This part holds a bench-mounted robot arm to its bench. The arm's pedestal turns above it. Positions are x, y from the waist axis, in mm.

- Bench: flat; M8 screws and two 8 mm dowels.
- Waist foot, on top: 116 mm across, with an 80 mm spigot 3 mm long and six M8 threads on a 100 mm circle, the first on x. Its screws come from below.
- The pedestal's skirt sweeps 14 mm above the bench, out to a radius of 135 mm.
- Stop pin, 12 mm, at (0, −72): takes 2.1 kN sideways, 17 mm above the bench.
- Zero pin, 6 mm, at (45, −62).
- Socket box, 101.6 × 63.5 mm, centred on (32, 170): four M4 screws at ±45, ±26 from its centre, and an M4 earth screw inside it.
- Five cables, 5 to 7 mm thick, run from the box to the waist's centre without crossing the sweep.
- Tipping moment: 330 N m.
- 100 a year, in a machine shop.

The pedestal sweeps over most of this part, so everything must fit below 14 mm. I take 12.7 mm S235 plate, laser cut and then milled on both sides. Steel holds the stop pin well: 2,100 / (12 × 12.7) = 14 MPa on average, and about six times that at the hole's upper edge, since the push comes above the plate.

The main field is 280 × 204 mm, with six bench screws on 252 × 172 mm. If only the two far corner screws resist tipping, each carries 330 / 0.172 / 2 = 960 N, which is little for M8. Their counterbores are 8.2 mm deep, so the heads lie flush under the skirt.

Only the socket box needs plate behind the sweep, so a tongue 107.6 mm wide carries it. The cables run underneath in a channel 32 mm wide and 11 mm deep, which leaves a roof of 1.7 mm, and of 1 mm under the foot. A window opens the channel into the box, and a recess round it takes a cover flush with the underside.

An 80 mm bore centres the foot, on a seat milled 0.7 mm into the top.

The model, in FreeCAD:

```python
"""Base plate."""

import math
import FreeCAD as App
import Part
from FreeCAD import Vector

Z = Vector(0, 0, 1)
LID = 3.04
LEAD_IN = 0.5
ZERO_PIN = 6  # the waist is at zero when this pin passes both its holes, one in what turns above and one in this plate
METRIC = {2: (0.4, 2.4, 4.4), 2.5: (0.45, 2.9, 5), 3: (0.5, 3.4, 6), 4: (0.7, 4.5, 7.5), 5: (0.8, 5.5, 9), 6: (1, 6.6, 11), 8: (1.25, 9, 14), 10: (1.5, 11, 17)}


class Holes:
    """A pattern of like holes. spots lie on the face that they enter, out is that face's normal, sink the depth of a counterbore."""

    def __init__(self, kind, size, spots, out, depth, through=True, sink=0):
        self.kind = kind
        self.size = size
        self.spots = spots
        self.out = out
        self.depth = depth
        self.through = through
        self.sink = sink

    @property
    def drill(self):
        if self.kind == "tapped":
            return round(self.size - METRIC[self.size][0], 2)
        return self.size if self.kind == "reamed" else METRIC[self.size][1]

    @property
    def drill_depth(self):
        return self.depth + 2 * METRIC[self.size][0] if self.kind == "tapped" and not self.through else self.depth


def ring_of(pitch_d, count, start=0, centre=(0, 0)):
    turns = [math.radians(start + 360 * k / count) for k in range(count)]
    return [(centre[0] + pitch_d / 2 * math.cos(t), centre[1] + pitch_d / 2 * math.sin(t)) for t in turns]


def corners(u, v, centre=(0, 0)):
    return [(centre[0] + a * u, centre[1] + b * v) for a, b in ((1, 1), (-1, 1), (-1, -1), (1, -1))]


def at_z(spots, z):
    return [Vector(x, y, z) for x, y in spots]


PLATE = (280, 204, 12.7)
PLATE_CORNER = 3
PLATE_SEAT, PLATE_SEAT_D, PLATE_BORE = 12, 120, 80
BENCH_HOLES = Holes("counterbored", 8, at_z([(x, y) for x in (-126, 126) for y in (-86, 0, 86)], PLATE[2]), Z, PLATE[2], sink=8.2)  # ISO 4762 heads lie flush, as the pedestal sweeps over them
BENCH_DOWELS = Holes("reamed", 8, at_z([(-126, 43), (126, 43)], 0), -Z, 7, False)
FOOT_SPOTS = ring_of(100, 6)
PLATE_HOLES = Holes("counterbored", 8, at_z(FOOT_SPOTS, 0), -Z, PLATE_SEAT, sink=8.2)
WAIST_ZERO = (45, -62)
PLATE_ZERO = Holes("reamed", ZERO_PIN, at_z([WAIST_ZERO], PLATE[2]), Z, 8, False)
STOP_PIN, STOP_PIN_R = (12, 20), 72  # the waist's stop
STOP_PIN_HOLE = Holes("reamed", STOP_PIN[0], at_z([(0, -STOP_PIN_R)], PLATE[2]), Z, PLATE[2])
SOCKET_BOX = (101.6, 63.5, 56)
SOCKET_BOX_AT = (32, 170)
TONGUE_RIM = 3
SOCKET_BOX_SPOTS = corners(45, 26)
SOCKET_BOX_THREADS = Holes("tapped", 4, at_z(corners(*SOCKET_BOX_SPOTS[0], SOCKET_BOX_AT), PLATE[2]), Z, PLATE[2])
EARTH_AT = (SOCKET_BOX_AT[0] - 38, SOCKET_BOX_AT[1] - 2)
EARTH_THREAD = Holes("tapped", 4, at_z([EARTH_AT], PLATE[2]), Z, 8.5, False)
CHANNEL_WIDTH, CHANNEL_DEPTH, CHANNEL_BEND = 32, 11, 20
CHANNEL = [(0, 25), (0, 62), (SOCKET_BOX_AT[0], 108), (SOCKET_BOX_AT[0], 150)]
LOOM_WINDOW = (56, 27, 4, (SOCKET_BOX_AT[0], SOCKET_BOX_AT[1] - 15))
LOOM_COVER, LOOM_COVER_AT, LOOM_COVER_SINK = (74, 62, LID), (SOCKET_BOX_AT[0], 148), 3.1
LOOM_COVER_SPOTS = corners(31.5, 24)
LOOM_COVER_THREADS = Holes("tapped", 3, at_z(corners(*LOOM_COVER_SPOTS[0], LOOM_COVER_AT), LOOM_COVER_SINK), -Z, 6.5, False)


def round_upright_edges(shape, radius):
    return shape.makeFillet(radius, [e for e in shape.Edges if e.BoundBox.ZLength > 1])


def oblong(width, height, radius, centre, depth):
    """A block with rounded corners that stands on z = 0."""
    block = Part.makeBox(width, height, depth, Vector(centre[0] - width / 2, centre[1] - height / 2, 0))
    return round_upright_edges(block, radius)


def drill(piece, *patterns):
    """Cuts hole patterns in the piece."""
    for holes in patterns:
        for spot in holes.spots:
            piece = piece.cut(Part.makeCylinder(holes.drill / 2, holes.drill_depth, spot, -holes.out))
            if holes.kind == "tapped":
                piece = piece.cut(Part.makeCylinder(holes.size / 2, holes.depth, spot, -holes.out))
            elif holes.kind == "counterbored":
                piece = piece.cut(Part.makeCylinder(METRIC[holes.size][2] / 2, holes.sink, spot, -holes.out))
    return piece


def plate_blank():
    (x, y), (length, width, _) = SOCKET_BOX_AT, SOCKET_BOX
    blank = Part.makeBox(*PLATE, Vector(-PLATE[0] / 2, -PLATE[1] / 2, 0))
    tongue = Part.makeBox(length + 2 * TONGUE_RIM, y + width / 2 + TONGUE_RIM, PLATE[2], Vector(x - length / 2 - TONGUE_RIM, 0, 0))
    return round_upright_edges(blank.fuse(tongue).removeSplitter(), PLATE_CORNER)


def channel_plan():
    """The channel runs along y, slants to the right and runs along y again. Its inner bends are rounded."""
    p0, p1, p2, p3 = at_z(CHANNEL, 0)
    half = CHANNEL_WIDTH / 2
    slant = math.atan2(p2.y - p1.y, p2.x - p1.x)
    turn = math.pi / 2 - slant
    along = Vector(math.cos(slant), math.sin(slant), 0)
    left = Vector(-math.sin(slant), math.cos(slant), 0)
    middle = Vector(-math.cos(turn / 2), math.sin(turn / 2), 0)  # from the centre of a bend to the middle of its arc
    side, end = Vector(half, 0, 0), Vector(0, half, 0)

    corner1 = p1 + Vector(half, -half * math.tan(turn / 2), 0)
    corner2 = p2 + Vector(-half, half * math.tan(turn / 2), 0)
    setback = CHANNEL_BEND * math.tan(turn / 2)
    bend1 = corner1 + Vector(CHANNEL_BEND, -setback, 0)
    bend2 = corner2 + Vector(-CHANNEL_BEND, setback, 0)

    arcs = [
        (p0 - side, p0 - end, p0 + side),
        (corner1 - Vector(0, setback, 0), bend1 + middle * CHANNEL_BEND, corner1 + along * setback),
        (p2 - left * half, p2 - middle * half, p2 + side),
        (p3 + side, p3 + end, p3 - side),
        (corner2 + Vector(0, setback, 0), bend2 - middle * CHANNEL_BEND, corner2 - along * setback),
        (p1 + left * half, p1 + middle * half, p1 - side),
    ]
    edges = []
    for arc, following in zip(arcs, arcs[1:] + arcs[:1]):
        edges.append(Part.Arc(*arc).toShape())
        edges.append(Part.LineSegment(arc[2], following[0]).toShape())
    return Part.Face(Part.Wire(edges))


def loom_cover_recess(grow, centre):
    return oblong(LOOM_COVER[0] + 2 * grow, LOOM_COVER[1] + 2 * grow, 6 + grow, centre, LOOM_COVER_SINK)


plate = plate_blank()
plate = plate.cut(Part.makeCylinder(PLATE_SEAT_D / 2, PLATE[2] - PLATE_SEAT, Vector(0, 0, PLATE_SEAT)))
plate = plate.cut(Part.makeCylinder(PLATE_BORE / 2, PLATE_SEAT))
plate = plate.cut(Part.makeCone(PLATE_BORE / 2, PLATE_BORE / 2 + LEAD_IN, LEAD_IN, Vector(0, 0, PLATE_SEAT - LEAD_IN)))
plate = plate.cut(channel_plan().extrude(Vector(0, 0, CHANNEL_DEPTH)))
plate = plate.cut(oblong(*LOOM_WINDOW, PLATE[2]))
plate = plate.cut(loom_cover_recess(0.3, LOOM_COVER_AT))
plate = drill(plate, BENCH_HOLES, BENCH_DOWELS, PLATE_HOLES, PLATE_ZERO, STOP_PIN_HOLE, SOCKET_BOX_THREADS, EARTH_THREAD, LOOM_COVER_THREADS)

result = plate.removeSplitter()
Part.show(result)
```
